The camera head of a patrol robot turns on a fixed post. We need the piece that joins this post to the sheet-metal junction box below. Heights are from the box's top.

The box has M4 threads at (±58, ±40) round an 84 × 68 mm opening, reached only from above. The post stands on the axis. Its flange is 36 mm across and 8 mm thick, sits at 18 mm, and has M4 threads in its underside on a 14 mm radius. A 4 mm lead rises into its middle.

A rotating hub, 37.96 mm across, comes down round the post to 28 mm. A 38 × 48 × 4 lip seal runs on it, with its top at 40.5 mm. The head turns above 42 mm.

Someone may lean on this piece with 100 N, sideways. Expect dust and drips. 60 a year, and it shows.

Post, seal and hub share one axis, so I want their seats in one solid piece: 6061 plate, milled from below and then from above, and painted grey with the seats masked, since paint would fill the 0.05 mm of play round the post's flange.

From the top, one stepped bore does the locating. The seal sits in 48 mm, the hub turns in 40 mm with 1 mm of air round it and 2 mm below, and the post's flange drops into 36.05 mm. Under the flange a 4 mm floor remains, with four clearance holes for the post's screws and a 14 mm hole for the lead. A hollow of 78 × 70 mm below gives room for the screw heads and saves weight.

The 7 mm flange, 126 × 90 mm, puts the box's screws outside the body, where a key reaches them from above. Even with 100 N at the very top, the moment is about 4 N m, or 25 N on each of two screws 80 mm from the other pair.

The body tapers by 9 degrees to a round 58 mm neck, which ends 1.5 mm below the turning head.

CAD program (build123d, mm):

```python
"""Head base. z = 0 is the ground under the robot; the box's top, from which the brief counts, is at z = 821."""

from functools import cache
from math import cos, radians, sin
from build123d import *

CLEAR = {2.5: 2.9, 3: 3.4, 4: 4.5, 5: 5.5, 6: 6.6}  # ISO 273
BOX_TOP = 821
FLANGE, FLANGE_BOLT = (126, 90, 7), (58, 40)
BASE_FOOT, BASE_Z, BASE_TAPER, NECK_D, NECK_Z = (92, 84), 853, 9, 58, 861.5
POST_Z = (839, 900)
POST_FLANGE = (36, 8)
POST_BOLT_R = 14
NECK_SEAL = (38, 48, 4)
X = Vector(1, 0, 0)
Z = Vector(0, 0, 1)
SIDES = (1, -1)
UP, DOWN = (Align.CENTER, Align.CENTER, Align.MIN), (Align.CENTER, Align.CENTER, Align.MAX)
CUT = Mode.SUBTRACT


def seat(x, y, z, out=Z):
    """Where a screw's head bears; the shank points against out."""
    out = Vector(out)
    return Plane((x, y, z), x_dir=X if abs(out.Z) > 0.99 else Z.cross(out), z_dir=out).location


def sunk(seats, depth):
    return [s * Pos(0, 0, -depth) for s in seats]


def corners(x, y):
    return [(a * x, b * y) for a in SIDES for b in SIDES]


def circle(r, count, start=0):
    return [(r * cos(radians(start + 360 * k / count)), r * sin(radians(start + 360 * k / count))) for k in range(count)]


def drill(seats, d, depth, start=0):
    with Locations(*sunk(seats, start)):
        Cylinder(d / 2, depth, align=DOWN, mode=CUT)


def block(x, y, z, r=0, mode=Mode.ADD):
    """A block between the given limits, with its upright edges rounded."""
    with BuildSketch(Plane.XY.offset(z[0])) as plan:
        with Locations((sum(x) / 2, sum(y) / 2)):
            RectangleRounded(x[1] - x[0], y[1] - y[0], r) if r else Rectangle(x[1] - x[0], y[1] - y[0])
    extrude(plan.sketch, z[1] - z[0], mode=mode)


def span(size, middle=0):
    return middle - size / 2, middle + size / 2


HEAD_SCREWS = [seat(x, y, BOX_TOP + FLANGE[2]) for x, y in corners(*FLANGE_BOLT)]
POST_SCREWS = [seat(x, y, POST_Z[0] - 4, -Z) for x, y in circle(POST_BOLT_R, 4, 45)]


@cache
def make_head_base():
    top = BOX_TOP + FLANGE[2]
    with BuildPart() as part:
        block(span(FLANGE[0]), span(FLANGE[1]), (BOX_TOP, top), 3)
        with BuildSketch(Plane.XY.offset(top)):
            RectangleRounded(*BASE_FOOT, 7)
        extrude(amount=BASE_Z - top, taper=BASE_TAPER)
        with Locations((0, 0, BASE_Z)):
            Cylinder(NECK_D / 2, NECK_Z - BASE_Z, align=UP)
        block(span(BASE_FOOT[0] - 14), span(BASE_FOOT[1] - 14), (BOX_TOP, POST_Z[0] - 4), 8, CUT)
        drill([Pos(0, 0, NECK_Z)], POST_FLANGE[0] + 0.05, NECK_Z - POST_Z[0])
        drill([Pos(0, 0, NECK_Z)], NECK_SEAL[0] + 2, NECK_Z - POST_Z[0] - POST_FLANGE[1])
        drill([Pos(0, 0, NECK_Z)], *NECK_SEAL[1:])
        drill([Pos(0, 0, POST_Z[0])], 14, 4)
        drill(POST_SCREWS, CLEAR[4], 4)
        drill(HEAD_SCREWS, CLEAR[4], FLANGE[2])
    return part.part


result = make_head_base()
```
